- 300 a year, one in each vacuum feedthrough, carrying argon, nitrogen or water at 17 bar through a flange.
- Datum: the flange's sealing face, z = 0, vacuum side positive.
- Flange: 6.45 mm hole on the axis, from z = −1.2 to −12.7. The joint round the tube stands up to z = 0.8. Two opposite tack welds hold the tube at the flange's back, z = −12.7.
- Coupling fitting: meets the tube end to end at z = −43.0; 6.35 mm outside, 4.6 mm bore. The passage must have no step there.
- Coupling nut: 9.1 mm bore, slides along the outside behind the flange.
- Vacuum end: takes a 1/4 inch (6.35 mm) fitting or weld on at least 12 mm of plain diameter, ending below z = 20.
- Clear bore at least 3.5 mm.
- Load: 45 N sideways at z = −82.1, without permanent bending.
- Dry bake at 450 °C.

Bending decides the wall. At the flange's back, where the tacks hold the tube, the moment is 45 × 69.4 = 3,120 N·mm. Seamless 1/4 inch 316L tube with a 1.2 mm wall has a section modulus of 21.4 mm³, so it sees 146 MPa against a yield of about 170. A 0.035 inch wall would sit right at yield, and a 0.065 inch wall would leave a bore of only 3.05 mm. This one leaves 3.95 mm.

The piece is sawn slightly long and both ends are finished in a collet, to 59.5 mm, so the stock diameter stays untouched for the flange, the nut and the user's fitting. It ends at z = 16.5, with 14.7 mm of plain diameter above the flange joint. A 1 mm chamfer leads that end through the flange.

The other end is square for a butt weld. It is bored to 4.6 mm for 3 mm, then tapers over 2 mm, which gives the weld equal 0.875 mm walls and the fluid no step.

The model, in CadQuery:

```python
"""Tube. The weld end lies on z = 0, the vacuum stub up."""

import cadquery as cq

TUBE_D, TUBE_WALL, TUBE_L = 6.35, 1.2, 59.5
TUBE_BORE = TUBE_D - 2 * TUBE_WALL
STUB_CHAMFER = 1
MATCH_DEPTH, MATCH_TAPER_L = 3, 2  # the weld end is bored to the gland's bore, and tapers to its own
GLAND_BORE = 4.6  # the gland is the coupling fitting

tube = (
    cq.Workplane("XY")
    .circle(TUBE_D / 2)
    .extrude(TUBE_L)
    .faces(">Z")
    .edges()
    .chamfer(STUB_CHAMFER)
    .faces(">Z")
    .workplane()
    .hole(TUBE_BORE)
)

# Equal walls at the butt weld
weld_bore = (
    cq.Workplane("XZ")
    .polyline([
        (0, 0),
        (GLAND_BORE / 2, 0),
        (GLAND_BORE / 2, MATCH_DEPTH),
        (TUBE_BORE / 2, MATCH_DEPTH + MATCH_TAPER_L),
        (0, MATCH_DEPTH + MATCH_TAPER_L),
    ])
    .close()
    .revolve(360, (0, 0), (0, 1))
)

result = tube.cut(weld_bore)
```
